This is the fixed stop inside a pneumatic slide's housing, one per slide, 3,000 a year. A hardened steel nose, 5.3 mm across, strikes it at the end of the outward stroke, with up to 1,200 N if the cushion has worn out.

Datum is the channel's floor and the nose's axis, which runs 5.3 mm above that floor. You have 5.2 mm to the left of the axis, where the wall is, and 3.4 mm to the right, where another part slides past. The table passes 9.2 mm above the floor. Behind the struck face there is 40 mm of free length.

The floor is aluminium 6061-T6, 8 mm thick, and may be cut into. The user must be able to set the stop 10 or 20 mm nearer the nose, from underneath, without taking the table out.

Friction under a screw head shouldn't hold a 1,200 N knock, so the block locates positively. Two round feet, 5.8 mm across and 10 mm apart, drop into seats in the floor at the same pitch. Moving by one seat gives each 10 mm step. The screws' slot, 3.2 mm wide, cuts into the seats. With 1.1 mm of straight foot, they see up to 1,200 / (2 × (5.8 − 3.2) × 1.1) ≈ 210 MPa, below 6061-T6's yield of about 275.

Each foot is tapped M3 from below, so the screws that hold the block can also lift it out and carry it along. The feet are only 1.4 mm high, which keeps that lift short under the table.

The body is 6 × 20.5 × 9.6 mm, milled from 16MnCr5 flat bar. It stands in a groove in the floor, 6.2 mm wide and 2 mm deep, with the seats sunk 1.3 mm into the groove's bottom. Its top is then 7.7 mm above the floor, which leaves 1.5 mm under the table for the 1.3 mm lift. Only the struck end is hardened and ground; the threads stay soft and tough. It sits 1.2 mm left of the axis, so the nose overhangs its right side by 0.85 mm.

The model, in CadQuery:

```python
"""Stop block. The body's underside lies at z = 0, 1.9 mm below the channel's floor, and its struck face at y = 0; x = 0 is 1.2 mm left of the nose's axis. To move it, both screws are slackened by three turns and pushed in, which lifts
the feet from their seats; the screws then carry it along their slot, and draw the feet into the next seats."""

import math
import cadquery as cq

PITCH = {2: 0.4, 2.5: 0.45, 3: 0.5, 4: 0.7}
OVERRUN = {size: 4 * pitch for size, pitch in PITCH.items()}  # a blind thread past its screw's tip: the tap's lead, and the screw's tolerance
DRILL_POINT = 118
CHANNEL_FLOOR = 8
GRID = 10
BLOCK_W = 6
BLOCK_L = 20.5
BLOCK_H = 9.6
BLOCK_SINK = 2
FOOT_D = 5.8
FOOT_H = 1.4
FOOT_LEAD = 0.2
FOOT_SEAT_DEPTH = 1.3
BLOCK_Z = CHANNEL_FLOOR - BLOCK_SINK - FOOT_SEAT_DEPTH + FOOT_H
BLOCK_HOLES = [6.5, 6.5 + GRID]
BLOCK_SCREW_L = 6
BLOCK_HEAD_DEPTH = 3.1
BLOCK_TAP_DEPTH = BLOCK_HEAD_DEPTH + BLOCK_SCREW_L - BLOCK_Z + FOOT_H + OVERRUN[3]


def tan(degrees):
    return math.tan(math.radians(degrees))


def turned(profile):
    """A solid of revolution about z from its (radius, z) profile."""
    return cq.Workplane("XZ").polyline(profile).close().revolve(360, (0, 0), (0, 1))


def drill_depth(size, thread):
    """A blind tapped hole is drilled three pitches deeper than its thread."""
    return thread + 3 * PITCH[size]


def tapped(size, depth):
    """What a blind tapped hole takes away, from its mouth at z = 0 up to the drill point."""
    drill_r = (size - PITCH[size]) / 2
    drilled = drill_depth(size, depth)
    return turned([
        (0, 0),
        (size / 2, 0),
        (size / 2, depth),
        (drill_r, depth),
        (drill_r, drilled),
        (0, drilled + drill_r / tan(DRILL_POINT / 2)),
    ])


block = (
    cq.Workplane("XY")
    .box(BLOCK_W, BLOCK_L, BLOCK_H, centered=(True, False, False))
    .pushPoints([(0, y) for y in BLOCK_HOLES])
    .circle(FOOT_D / 2)
    .extrude(-FOOT_H)
    .faces("<Z")
    .edges()
    .chamfer(FOOT_LEAD)
)
for y in BLOCK_HOLES:
    block = block.cut(tapped(3, BLOCK_TAP_DEPTH).translate((0, y, -FOOT_H)))

result = block
```
